At the motor end of a ball screw slide, the screw's bearings need a housing that takes all its thrust.

Datum: underside of the slide's base, on the screw's centre line; x from the housing's face on the carriage side, toward the motor.
- It stands in a channel: floor at z 8, milled walls 55 mm apart, which must align it. Threads M4 in the floor at x 7, y ±21.5.
- Screw axis at z 36. Two angular contact bearings, 10 x 22 x 6 mm, fill x 6 to 18. A flat cap clamps their outer rings from the motor side.
- A cover strip lies on top at z 52, with M3 screws at x 4, y ±13.
- Two 8 mm bumpers are glued to the x 0 face at y ±16, z 36.
- The motor's mount begins at x 50.
- Thrust 360 N, both ways.
- Two to a machine, 120 a year.

Bearing seat and cap face have to be square to each other, so they are bored and faced in one clamping of a milled 6061 block.

The width is 54.94 mm, a slip fit of 0.06 mm between the walls, which line the bearing up without dowels. The 22 mm seat ends at a shoulder 6 mm thick with a 19 mm bore. Its ring of 97 mm² takes 360 N at under 4 MPa. Thrust the other way goes through the cap into four M3 screws on a 22 mm square.

The block is 17.7 mm long while the bearings reach 18. They stand 0.3 mm proud, so the cap presses on the rings and not on the block.

Two M4 screws hold it down from above. They are sunk 10.5 mm, so the cover strip lies flat over them. Above the seat 5 mm of metal remains, and the strip's M3 threads lie beside the bore.

The model, in build123d:

```python
"""Fixed block. The bearing pair stands a little proud of it, so that the cap clamps the outer rings. The machine's Y and Z slides have one each."""

from collections import namedtuple
from build123d import *

UP = (0, 0, 1)
RIGHT = (1, 0, 0)
SIDES = (-1, 1)
HIGH = (Align.CENTER, Align.CENTER, Align.MAX)
PITCH = {3: 0.5, 4: 0.7, 5: 0.8, 8: 1.25}
CLEAR = {3: 3.4, 4: 4.5, 5: 5.5}
COUNTERBORE = {3: 6.5, 4: 8, 5: 10}
STROKE = {"Y": 270, "X": 420, "Z": 140}
BASE_W = 64
BASE_FLOOR = 8
BASE_WALL = 4.5
ROW = 21.5
FLOOR_W = BASE_W - 2 * BASE_WALL
Runner = namedtuple("Runner", "name wide long body top gap holes screw thread")
RUNNER_15 = Runner("Runner", 32, 59, 43, 16, 4, (25, 25), 3, 4)
RUNNER_20 = Runner("X runner", 44, 92.2, 65.2, 30, 4.6, (50, 32), 5, 6)
RUNNER = {"Y": RUNNER_15, "X": RUNNER_20, "Z": RUNNER_15}
RUNNER_SPAN = 60
TAIL = {"Y": RUNNER_SPAN, "X": 10, "Z": RUNNER_SPAN}  # what a carriage has beyond its length, away from the motor
RAISED = {a: RUNNER[a].top - RUNNER_15.top for a in STROKE}  # a taller runner on the rail lifts the screw's axis and the housing's top by so much; none on Y and Z
SCREW_Z = 36
SHOULDER = 6
NUT_FLANGE_T = 10
CARRIAGE_L = 80
BLOCK_W = FLOOR_W - 0.06
BLOCK_TOP = 52
BLOCK_SEAT = 41.5
FIXED_L = 18
BEARING_D = 22
SHOULDER_BORE = 19
CAP_HOLES = 22
CAP_NIP = 0.3
BLOCK_SCREW_IN = 7
STRIP_SCREW_Y = 13
BUMPER_H = 6
OVERTRAVEL = 10
END_GAP = BUMPER_H + OVERTRAVEL
STROKE_END = -END_GAP - NUT_FLANGE_T - CARRIAGE_L / 2
IDLE_FACE = {a: STROKE_END - STROKE[a] - CARRIAGE_L / 2 - TAIL[a] - END_GAP for a in STROKE}


def on(point, axis=UP, across=None):
    """A place whose z points along the axis."""
    return Plane(point, x_dir=across, z_dir=axis).location


def grid(wide, high):
    return [(s * wide / 2, k * high / 2) for s in SIDES for k in SIDES]


def strip_screws(axis):
    return (IDLE_FACE[axis] - BLOCK_SCREW_IN, SHOULDER / 2 + 1)


def block(x, y, z, mode=Mode.ADD):
    """A box between two values on each axis."""
    with Locations((sum(x) / 2, sum(y) / 2, sum(z) / 2)):
        Box(abs(x[1] - x[0]), abs(y[1] - y[0]), abs(z[1] - z[0]), mode=mode)


def holes(points, axis, d, depth):
    """Holes that enter faces which look along the axis."""
    with Locations(*[on(p, axis) for p in points]):
        Cylinder(d / 2, depth, align=HIGH, mode=Mode.SUBTRACT)


def tapped(points, axis, d, depth):
    """Blind threads, drilled three and a half pitches deeper."""
    holes(points, axis, d, depth)
    holes(points, axis, d - PITCH[d], depth + 3.5 * PITCH[d])


def lead_in(points, axis, d, size=0.5):
    """Chamfers the mouths of bores."""
    with Locations(*[on(p, axis) for p in points]):
        Cone(d / 2, d / 2 + size, size, align=HIGH, mode=Mode.SUBTRACT)


def counterbored(points, axis, d, sink, depth):
    holes(points, axis, CLEAR[d], depth)
    holes(points, axis, COUNTERBORE[d], sink)


def end_block(x, top=BLOCK_TOP, screws_at=BLOCK_SCREW_IN):
    """What every block has: it is a slip fit between the base's milled walls, and two sunk screws hold it down."""
    with BuildPart(mode=Mode.PRIVATE) as body:
        block(x, (-BLOCK_W / 2, BLOCK_W / 2), (BASE_FLOOR, top))
        counterbored([(screws_at, s * ROW, top) for s in SIDES], UP, 4, top - BLOCK_SEAT, top - BASE_FLOOR)
    return body.part


axis = "Y"

long, screw_z, top = FIXED_L - CAP_NIP, SCREW_Z + RAISED[axis], BLOCK_TOP + RAISED[axis]
with BuildPart() as housing:
    add(end_block((0, long), top))
    holes([(long, 0, screw_z)], RIGHT, SHOULDER_BORE, long)
    holes([(long, 0, screw_z)], RIGHT, BEARING_D, long - SHOULDER)
    lead_in([(long, 0, screw_z)], RIGHT, BEARING_D)
    tapped([(long, y, screw_z + z) for y, z in grid(CAP_HOLES, CAP_HOLES)], RIGHT, 3, 6.5)
    tapped([(strip_screws(axis)[1], s * STRIP_SCREW_Y, top) for s in SIDES], UP, 3, 7)

result = housing.part
```
